Moving rear edge of a small aircraft's tailplane, 930 mm wide between two fins.
- The hinge axis lies 3 mm ahead of the part's front face and 5 mm from the tailplane's flat side. Four nylon hinge points, with shanks of 3.2 × 14 mm, stand 130 and 400 mm to each side of the middle.
- The tailplane is 15 mm deep 3 mm ahead of the axis. The trailing edge lies 57 mm behind the axis and is 2 mm thick.
- One servo horn sits in the middle of the flat side, with two 2.2 mm tapping screws 11 mm apart, 15 mm behind the axis.
- An arm with balance weights is screwed to the sloping side in the middle, by two such screws 20 mm apart, 9 mm down the slope from its front edge.
- It swings 25° both ways. The air resists with 0.4 N m at cruise, and the tips must follow the middle within 1°.
- Sun and rain.

Since one horn in the middle drives the whole width, twist decides. A solid wedge, 13.7 mm deep in front and 2 mm behind, has a torsion constant of about 10,500 mm⁴. In spruce, with a shear modulus near 600 MPa, half the load spread over half the width twists it by 200 × 462 / (2 × 600 × 10,500) = 0.007 rad, or 0.4°. So it needs no spar and no skin.

Spruce is also light, which keeps the balance weights small. It is sawn from bevelled strip with straight grain along the span, then drilled and painted against the weather.

The length is 924 mm, which leaves 3 mm at each fin. Holes of 3.3 × 14.5 mm take the hinge shanks with glue. The screws for horn and arm get 1.5 mm pilots, 8.5 mm deep, so none breaks through the far side. The arm's pair stands wider than the horn's, so the pilots from the two sides don't meet.

The part in FreeCAD (millimetres):

```python
"""Elevator, drawn flat side down on z = 0, with its hinge axis at y = 258, z = 5; it flies flat side up."""

import math
import FreeCAD as App
import Part
from FreeCAD import Vector

SIDES = (1, -1)  # the two sides of the middle
HINGE_Y = 255  # the skins end here, on the rear spar
TRAIL_T = 2
FOIL_HEADINGS = (180, 168, 45, 28, 16, 7, 0, -6, -11.5)  # flats of the aerofoil, from the underside round the nose
FOIL_RADII = (90, 4.5, 20, 40, 85, 150, 280, 350)  # arcs between those flats
TAIL_FOIL = (185, 3, 3, 5, 7, 9, 14, 20)  # 28 thick
HINGE_GAP, HINGE_Z = 6, 5  # slot ahead of each control surface; axis above the flat side
HINGE_D, HINGE_SHANK = 3.2, 14  # 1/8 inch hinge points
ELEVATOR_HINGES = (-400, -130, 130, 400)
BALANCE_SCREW = (10, 9)
HORN_FOOT_L = 22
HORN_SCREW_X = 5.5
TAIL_HALF = 465
TAIL_TRAIL_Y = 315


def sin(degrees):
    return math.sin(math.radians(degrees))


def cos(degrees):
    return math.cos(math.radians(degrees))


X, Y, Z = Vector(1, 0, 0), Vector(0, 1, 0), Vector(0, 0, 1)


def peg(d, start, way, length):
    """The cylinder that runs from a point along a direction."""
    return Part.makeCylinder(d / 2, length, start, way)


def rear_height(foil):
    """Height of the top's rear end, on an aerofoil of flats and arcs."""
    def outward(heading):
        return Vector(0, -sin(heading), cos(heading))

    def onward(heading):
        return Vector(0, cos(heading), sin(heading))

    reach, *flats = foil
    at, centres = Vector(0, 0, 0), []
    for before, after, radius, flat in zip(FOIL_HEADINGS, FOIL_HEADINGS[1:], FOIL_RADII, (*flats, 0)):
        centres.append(at - outward(before) * radius)
        at = centres[-1] + outward(after) * radius + onward(after) * flat
    shift = HINGE_Y - reach - centres[1].y + FOIL_RADII[1]
    way = onward(FOIL_HEADINGS[-1])
    return at.z + way.z * (HINGE_Y - at.y - shift) / way.y


def wedge(foil, front, trail):
    """Corners (y, z) of the trailing wedge behind a skin."""
    top = TRAIL_T + (rear_height(foil) - TRAIL_T) * (trail - front) / (trail - HINGE_Y)
    return [(front, 0), (trail, 0), (trail, TRAIL_T), (front, top)]


def wedge_face(corners, x):
    points = [Vector(x, y, z) for y, z in corners]
    return Part.Face(Part.makePolygon(points + points[:1]))


NOSE_FACE = HINGE_Y + HINGE_GAP
HORN_SCREW_Y = NOSE_FACE + 1 + HORN_FOOT_L / 2
ELEVATOR_WEDGE = wedge(TAIL_FOIL, NOSE_FACE, TAIL_TRAIL_Y)
ELEVATOR_HALF = TAIL_HALF - 3


def surface_holes(hinges, horn_x):
    """Start, direction, diameter and depth of the holes for the hinge points and the horn's screws."""
    return [(Vector(x, NOSE_FACE, HINGE_Z), Y, HINGE_D + 0.1, HINGE_SHANK + 0.5) for x in hinges] + [(Vector(horn_x + s * HORN_SCREW_X, HORN_SCREW_Y, 0), Z, 1.5, 8.5) for s in SIDES]


def elevator_slope():
    """The elevator's sloping face, from the middle of its front edge: x along the span, y aft, z outward."""
    back, front = (Vector(0, *corner) for corner in ELEVATOR_WEDGE[2:])
    return App.Placement(front, App.Rotation(Y, back - front))


SLOPE = elevator_slope()
BALANCE_SCREWS = [Vector(s * BALANCE_SCREW[0], BALANCE_SCREW[1], 0) for s in SIDES]
BALANCE_HOLES = [(SLOPE.multVec(spot), SLOPE.Rotation.multVec(Vector(0, 0, -1)), 1.5, 8.5) for spot in BALANCE_SCREWS]

elevator = wedge_face(ELEVATOR_WEDGE, -ELEVATOR_HALF).extrude(X * (2 * ELEVATOR_HALF))
holes = surface_holes(ELEVATOR_HINGES, 0) + BALANCE_HOLES
elevator = elevator.cut([peg(d, start, way, depth) for start, way, d, depth in holes])

result = elevator
Part.show(result)
```
